A gear motor with a 12-tooth sprocket for 9.525 mm pitch chain (4.8 mm between inner plates) gives 51 N m at its peak, and the robot arm that it lifts, 128 mm away, needs about 150 N m on this side. The wanted sprocket fits a hub with a 36 mm spigot, 4 mm long, and six M5 bolts on a 47.6 mm circle, whose nuts lie on its outer face. It also carries a magnetic ring, 64 x 76 x 4 mm, concentric with the hub, 1 mm from a sensor whose face is 4 mm beyond the spigot's end; the chain runs bare indoors, and the yearly need is four.

Lifting 51 N m to 150 takes 3:1, hence 36 teeth. The pitch radius is 54.6 mm and the peak chain pull 153 / 0.0546 = 2.8 kN. The teeth carry that in 7075-T6 plate, routed to shape. At 4 mm it slips between the chain's plates and matches the spigot's length.

A 36.1 mm hole centres the sprocket on its hub. The bolts carry the torque, so their holes are 5.2 mm, a close fit on M5.

The sensor leaves 4 mm from the sprocket's face, and the ring is itself 4 mm thick. A groove 1 mm deep gives the 1 mm air gap. Its outer wall, 76.1 mm across, centres the ring, and it is cut in the same set-up as the bore so that the two are concentric. The groove starts at 63 mm, outside the bolts' nuts.

The part in FreeCAD (millimetres):

```python
"""Shoulder sprocket."""

import math
import FreeCAD as App
import Part
from FreeCAD import Vector


def polar(radius, angle, about=Vector(0, 0, 0)):
    return about + Vector(radius * math.cos(math.radians(angle)), radius * math.sin(math.radians(angle)), 0)


def ring_of(radius, count, start=0):
    return [polar(radius, start + 360 * k / count) for k in range(count)]


def bearing_of(a, b):
    """The direction from a to b."""
    return math.degrees(math.atan2(b.y - a.y, b.x - a.x))


BOLT_HOLE = 5.2
HUB_CIRCLE = 47.6  # plate sprockets' 1.875 inch circle
HUB_HOLES = ring_of(HUB_CIRCLE / 2, 6)
HUB_PILOT = 36
CHAINS = {35: (9.525, 5.08, 4.8, 10.4, 9, 4), 25: (6.35, 3.3, 3.2, 6.8, 5.8, 2.5)}
SHOULDER_TEETH = 36
ENCODER_RING = (64, 76, 4)
RING_SINK = 1


def annulus(bore, outside, z0, z1):
    outer = Part.makeCylinder(outside / 2, z1 - z0, Vector(0, 0, z0))
    return outer.cut(Part.makeCylinder(bore / 2, z1 - z0 + 2, Vector(0, 0, z0 - 1)))


def holes(d, points, depth):
    """Cutters for through holes in a plate of this depth."""
    return [Part.makeCylinder(d / 2, depth + 2, at + Vector(0, 0, -1)) for at in points]


def pitch_radius(chain, teeth):
    return CHAINS[chain][0] / 2 / math.sin(math.pi / teeth)


def sprocket_outline(chain, teeth):
    """Roller seats, one of them on +x, and flanks struck from the neighbouring seat."""
    pitch, roller = CHAINS[chain][:2]
    seat_r, step, edges = roller / 2 + 0.06, 360 / teeth, []
    seats = ring_of(pitch_radius(chain, teeth), teeth)
    for k, (a, b) in enumerate(zip(seats, seats[1:] + seats[:1])):
        way = bearing_of(a, b)
        hollow = [polar(seat_r, k * step + 180 + s * (90 - step / 2), a) for s in (1, 0, -1)]
        rising = [polar(pitch - seat_r, way + 180 + t, b) for t in (0, 12, 24)]
        falling = [polar(pitch - seat_r, way - t, a) for t in (24, 12, 0)]
        edges += [
            Part.Arc(*hollow).toShape(),
            Part.Arc(*rising).toShape(),
            Part.LineSegment(rising[-1], falling[0]).toShape(),
            Part.Arc(*falling).toShape(),
        ]
    return Part.Face(Part.Wire(edges))


RING_GROOVE = (ENCODER_RING[0] - 1, ENCODER_RING[1] + 0.1)  # its outer wall centres the encoder's ring
chain = 35
teeth = SHOULDER_TEETH

thickness = CHAINS[chain][5]
piece = sprocket_outline(chain, teeth).extrude(Vector(0, 0, thickness))
cutters = holes(HUB_PILOT + 0.1, [Vector(0, 0, 0)], thickness)
cutters += holes(BOLT_HOLE, HUB_HOLES, thickness)
for cutter in cutters:
    piece = piece.cut(cutter)
piece = piece.cut(annulus(*RING_GROOVE, thickness - RING_SINK, thickness))

result = piece
Part.show(result)
```
